In a three-rail cabinet slide this rail rolls 300 mm out of a fixed rail, and the shelf's rail rolls as far out of it, on 3.5 mm balls: outer rows 13.05 mm from mid-height and 7.55 mm from the fixed rail's back, inner rows 8.73 and 10.1 mm. From that back, screw heads reach 2.1 mm and the shelf's side stands at 14.3; from the fixed rail's front, a bumper starts at 588 mm, two buffers stop this rail's tail at 286.5 mm when out, and an 8 mm screw head at 147 mm must then be reachable. Its front must hold a 10 mm wide lever tooth, reaching to 5.2 mm from the fixed back with its arm at 7.3, against 500 N; a ball cage, which rolls back to 431 mm from that front, must be stopped just behind there; it bears 77 N m upright, or 31 with 20 sideways, or 6 with 33 sideways, and 20,000 are needed a year.

Right out, this rail alone bridges the gap, so its bending strength decides. I roll it from S355 strip, 1.5 mm thick, and zinc plate it. The section gives about 415 mm³ upright and 96 mm³ sideways. The upright case makes 186 MPa; the mixed ones about 280 and 358, and the last is 3 MPa over the 355 at yield. Before the rail is made, the strip must change to S420MC, which yields at 420.

Its flanges wave, so each carries one raceway outside and one inside. The length is 588 mm, up to the bumper.

All stops come from the strip. A tab at the nose, 12 mm wide and 4.4 mm high, holds the tooth and stays 0.3 mm under the lever's arm. Under 500 N it reaches about 333 MPa, bending and pull together. Lugs 2.6 mm wide turn out at the tail and land on the buffers. A half-sheared peg, 6 mm wide and 0.9 mm high, stops the cage. A 10 mm hole, 447 mm from the nose, lies over the screw when the rail is out.

The part in CadQuery (millimetres):

```python
"""Middle rail. The tab at its nose stops the release lever, the peg the cage. Right out, the lugs at its tail land on the buffers.
x runs back from this rail's nose, y is the height from the middle, and z = 0 is this rail's own back, 2.6 mm from the fixed rail's"""

import cadquery as cq
from math import copysign, cos, radians, sin

SPAN = 700  # over the front and rear brackets that hold the fixed rail in the cabinet
HEAD_D = 8
HEAD_H = 0.9
STRIP = 1.2
MIDDLE_T, MIDDLE_R = 1.5, 1.2  # right out, the middle rail alone bears the load and a push from the side
MIDDLE_CORNER = MIDDLE_T + MIDDLE_R
OUTER_H = 32
MIDDLE_LIP = 1.6
BALL_D = 3.5  # picked within 0.03 to suit each run of rails; one size here
RACE_R, WRAP = 1.8, 30  # a raceway holds its ball WRAP degrees to each side
SEAT = RACE_R - BALL_D / 2  # from a ball's centre to its raceway's, so that it touches both rails
MIDDLE_BACK = STRIP + HEAD_H + 0.5  # passes over the screw heads
TO_MIDDLE = MIDDLE_CORNER + RACE_R
SIN, COS = sin(radians(WRAP)), cos(radians(WRAP))
OUTER_ROW_Y, OUTER_ROW_Z = OUTER_H / 2 - STRIP - BALL_D / 2, MIDDLE_BACK + MIDDLE_CORNER + TO_MIDDLE * SIN
MIDDLE_SECTION = (MIDDLE_T, OUTER_ROW_Y + SEAT - TO_MIDDLE * COS,
                  [(90 + WRAP, MIDDLE_R), (-2 * WRAP, RACE_R), (2 * WRAP, RACE_R), (-WRAP, MIDDLE_R)], MIDDLE_LIP)
STAGE = 300  # travel of each of the two stages
MIDDLE_L = 588
OUTER_Y = 4
MIDDLE_Y = OUTER_Y - STAGE
MIDDLE_TAB = (12, 4.4)
LUG_H, LUG_ROOT = 9, 2.1  # a flange's end, folded into its ball row from LUG_ROOT beside the row's middle
MIDDLE_LUG_W = 2.6
PEG_X, PEG_D, PEG_H = 436.5, 6, 0.9  # half-sheared in the middle rail, behind the cage
REAR_L = 569
SLOT_END = 20
REAR_SLOT_Y = SPAN - REAR_L + SLOT_END
MIDDLE_HOLE_X, MIDDLE_HOLE_D = REAR_SLOT_Y - MIDDLE_Y, HEAD_D + 2  # right out, it lies over the one screw that the rail covers


def half_section(plane, thickness, back, bends, lip):
    """Half a channel of one thickness, ending in an upright lip."""
    # middle of the strip and its heading, at the start, middle and end of each bend
    y, z, heading = back, thickness / 2, 0
    path = [(y, z, heading)]
    for angle, radius in bends:
        r = copysign(radius + thickness / 2, angle)
        centre_y, centre_z = y - r * sin(heading), z + r * cos(heading)
        for turn in (angle / 2, angle):
            a = heading + radians(turn)
            path.append((centre_y + r * sin(a), centre_z - r * cos(a), a))
        y, z, heading = path[-1]

    half = thickness / 2
    outer = [(y + half * sin(a), z - half * cos(a)) for y, z, a in path]
    inner = [(y - half * sin(a), z + half * cos(a)) for y, z, a in reversed(path)]

    profile = plane.moveTo(0, 0).lineTo(*outer[0])
    for middle, end in zip(outer[1::2], outer[2::2]):
        profile = profile.threePointArc(middle, end)
    profile = (
        profile.lineTo(outer[-1][0], outer[-1][1] + lip)
        .lineTo(inner[0][0], inner[0][1] + lip)
        .lineTo(*inner[0])
    )
    for middle, end in zip(inner[1::2], inner[2::2]):
        profile = profile.threePointArc(middle, end)
    return profile.lineTo(0, thickness).close()


def channel(section, start, end):
    """A symmetric section along x from start to end, with its back on z = 0."""
    plane = cq.Workplane("YZ", origin=(start, 0, 0))
    return half_section(plane, *section).extrude(end - start).mirror("XZ", union=True)


def tab(thickness, radius, width, height):
    """The end of a web, bent up with its outer face on x = 0."""
    corner = thickness + radius
    return (
        cq.Workplane("XZ")
        .moveTo(2 * corner, 0)
        .lineTo(corner, 0)
        .tangentArcPoint((0, corner), relative=False)
        .lineTo(0, height)
        .lineTo(thickness, height)
        .lineTo(thickness, corner)
        .tangentArcPoint((corner, thickness), relative=False)
        .lineTo(2 * corner, thickness)
        .close()
        .extrude(width / 2, both=True)
    )


hole = cq.Workplane("XY").center(MIDDLE_HOLE_X, 0).circle(MIDDLE_HOLE_D / 2).extrude(MIDDLE_T)
lugs = (
    cq.Workplane("XY", origin=(MIDDLE_L - MIDDLE_T / 2, 0, OUTER_ROW_Z - MIDDLE_BACK))
    .rarray(1, 2 * (OUTER_ROW_Y - LUG_ROOT) + MIDDLE_LUG_W, 1, 2)
    .box(MIDDLE_T, MIDDLE_LUG_W, LUG_H)
)
peg = cq.Workplane("XY").center(PEG_X, 0).circle(PEG_D / 2).extrude(MIDDLE_T + PEG_H)
peg_recess = cq.Workplane("XY").center(PEG_X, 0).circle(PEG_D / 2).extrude(PEG_H)

result = (
    channel(MIDDLE_SECTION, MIDDLE_CORNER, MIDDLE_L)
    .cut(hole)
    .union(tab(MIDDLE_T, MIDDLE_R, *MIDDLE_TAB))
    .union(lugs)
    .union(peg)
    .cut(peg_recess)
)
```
